Tilting head of a robot wrist. Distances in mm from the wrist centre, where tilt and tool axes cross.

- Tilt side: crossed roller bearing, bore 70, at 72 to 85; seal track, bore 70, at 62 to 72; drive ring, which clamps both and stays 0.2 clear of an end face at 82, eight M5 on a 55 circle. The forearm's housing begins at 65.
- Cross shaft on the tilt axis: two taper roller bearings, cups 42 × 12, backs at 63 and 70.
- Front: bearing, outside 100, seated at 46; cap, which clamps it and stays 0.2 clear of a face at 61, eight M4 on a 115 circle.
- Two mitre gears, 82.2 over the tips: one enters from the front, one opposite the tilt side.
- Opposite side: cover at 57, four M4 on a 99 circle.
- Rear: lip seal 68 × 8, flush at 56, on a 55 tube.
- Load 44 N m; tilt drive peak 120 N m. Oil inside.
- 600 a year.

The head rides at the far end of the arm, so it is aluminium: A356, sand-cast and heat-treated to T6. The casting is solid. Every hollow is a round bore on one of two axes, so machining from four sides makes them all without a core.

A barrel 110 mm across holds an 88 mm chamber, which passes the 82.2 mm gear and leaves 11 mm of wall. The front swells to 126 mm round the 100 mm bearing seat, and an 86 mm bore behind that lets the second gear in.

On the tilt side a 70 mm spigot carries seal track and bearing. The cheek stops at 62, 3 mm short of the housing. The drive ring clamps both against the cheek, and friction on their faces, 37.5 mm from the axis, carries the peak torque: 120 / (8 × 0.0375) = 400 N for each ring screw. At a friction of 0.15 that takes 2.7 kN of clamping, which M5 threads in aluminium bear easily.

Both taper roller cups back onto one 7 mm shoulder, so solid metal sets their distance. Their seats are 0.03 mm tight and fine-bored in one holding, with the machine's table turned half round between them, which keeps them in line.

The model, in FreeCAD:

```python
"""Wrist head."""

import math

import FreeCAD as App
import Part
from FreeCAD import Vector

X, Y, Z = Vector(1, 0, 0), Vector(0, 1, 0), Vector(0, 0, 1)
STOCK = 3
LEAD = 0.5
TIGHT = 0.03
PITCH = {4: 0.7, 5: 0.8}  # ISO 261
TAP_DRILL = {4: 3.3, 5: 4.2}


def plane(origin, out):
    """A working face through origin that looks toward out."""
    x_dir = Y if abs(out.x) > 0.5 else X
    return App.Placement(origin, App.Rotation(x_dir, out.cross(x_dir), out, "ZXY"))


def polar(radius, angle):
    return radius * math.cos(math.radians(angle)), radius * math.sin(math.radians(angle))


def circle_of(diameter, count, start=0):
    return [polar(diameter / 2, start + 360 * k / count) for k in range(count)]


WRIST_BEARING = (70, 100, 13)
CROSS_BEARING = (20, 42, 15)
CROSS_CUP = 12
LINER_SEAL = (55, 68, 8)
TILT_AXIS, TOOL_AXIS = plane(Vector(), -Y), plane(Vector(), X)
TILT_SPIGOT = 82
TILT_RING_WEB = 88
CROSS_START, CROSS_SHOULDER = 48, 36
HEAD_D, HEAD_SIDE, HEAD_CHEEK, HEAD_RING_D, HEAD_FRONT, HEAD_BACK, HEAD_ROOM = 110, 57, 62, 126, 61, 56, 88
HEAD_FLOOR = 48
HEAD_TAIL = [(0, 20), (42, 20), (39, HEAD_BACK + 6), (0, HEAD_BACK + 6)]
HEAD_NOSE = [(0, 0), (50, 0), (54, 22), (HEAD_RING_D / 2, 38), (HEAD_RING_D / 2, HEAD_FRONT), (0, HEAD_FRONT)]
HEAD_BARREL = [(0, -HEAD_SIDE - 6), (HEAD_D / 2, -HEAD_SIDE - 6), (HEAD_D / 2, HEAD_CHEEK - 5), (43, HEAD_CHEEK - 1),
               (43, HEAD_CHEEK + STOCK), (39, HEAD_CHEEK + 6), (39, TILT_SPIGOT), (0, TILT_SPIGOT)]
SPIN_BEARING_AT = 46
NOSE_FLANGE = 67
HEAD_FACE = plane(X * HEAD_FRONT, X)
HEAD_END = plane(Y * -TILT_SPIGOT, -Y)
HEAD_CHAMBER = plane(Y * HEAD_SIDE, Y)


def revolved(profile, axis):
    """A solid of revolution from (radius, height) points."""
    points = [Vector(r, 0, h) for r, h in profile]
    body = Part.Face(Part.makePolygon(points + points[:1])).revolve(Vector(), Z, 360)
    body.Placement = axis
    return body


def crown(start, end):
    """Draft on two opposite ends, falling both ways from the parting."""
    outline = [(start + 0.5, 0), (start + 3.5, 150), (end - 3.5, 150), (end - 0.5, 0), (end - 3.5, -150), (start + 3.5, -150)]
    points = [Vector(-100, y, z) for y, z in outline]
    return Part.Face(Part.makePolygon(points + points[:1])).extrude(X * 200)


def bore(face, steps, above=0):
    """A stepped bore under a face. Steps are (diameter, depth), and (diameter, depth, lead-in) where something fits."""
    profile, top = [(0, above)], above
    for diameter, depth, *lead in steps:
        r = diameter / 2
        profile += [(r + lead[0], top), (r, top - lead[0]), (r, -depth)] if lead else [(r, top), (r, -depth)]
        top = -depth
    return revolved(profile + [(0, top)], face)


def tap(face, spots, size, length, grip):
    """Tapped holes for ISO 4762 screws. The thread begins at face, grip below the heads."""
    thread_depth = length - grip + 2 * PITCH[size]
    drill_depth = thread_depth + 2 * PITCH[size]
    steps = [(size, thread_depth), (TAP_DRILL[size], drill_depth)]
    return [bore(face * App.Placement(Vector(x, y, 0), App.Rotation()), steps) for x, y in spots]


head = revolved(HEAD_BARREL, TILT_AXIS)
head = head.fuse(revolved(HEAD_NOSE, TOOL_AXIS))
head = head.fuse(revolved(HEAD_TAIL, plane(Vector(), -X))).removeSplitter()
head = head.common(crown(-TILT_SPIGOT - 5, HEAD_SIDE + 5))

r = WRIST_BEARING[0] / 2
cutters = [
    revolved([(r, HEAD_CHEEK), (HEAD_D, HEAD_CHEEK), (HEAD_D, TILT_SPIGOT), (r - LEAD, TILT_SPIGOT), (r, TILT_SPIGOT - LEAD)], TILT_AXIS),
    bore(HEAD_FACE, [(WRIST_BEARING[1], HEAD_FRONT - SPIN_BEARING_AT, LEAD), (HEAD_ROOM - 2, 45)]),
    bore(HEAD_CHAMBER, [(HEAD_D + 2, 0), (HEAD_ROOM, HEAD_SIDE + HEAD_FLOOR, LEAD)], 7),
    # the cups stand back to back on one shoulder
    bore(plane(Y * -HEAD_FLOOR, Y), [(CROSS_BEARING[1] - TIGHT, CROSS_START + CROSS_BEARING[2] - HEAD_FLOOR, LEAD)]),
    bore(HEAD_END, [(CROSS_BEARING[1] - TIGHT, CROSS_CUP, LEAD), (CROSS_SHOULDER, 30)]),
    bore(plane(X * -HEAD_BACK, -X), [(82, 0), (LINER_SEAL[1], LINER_SEAL[2], LEAD), (LINER_SEAL[0] + 3, 26)], 6),
]
cutters += tap(HEAD_END, circle_of(55, 8), 5, 20, TILT_RING_WEB - TILT_SPIGOT)
cutters += tap(HEAD_FACE, circle_of(115, 8, 22.5), 4, 14, NOSE_FLANGE - HEAD_FRONT)
cutters += tap(HEAD_CHAMBER, circle_of(99, 4, 45), 4, 10, 4)
for cutter in cutters:
    head = head.cut(cutter)

result = head.removeSplitter()
Part.show(result)
```
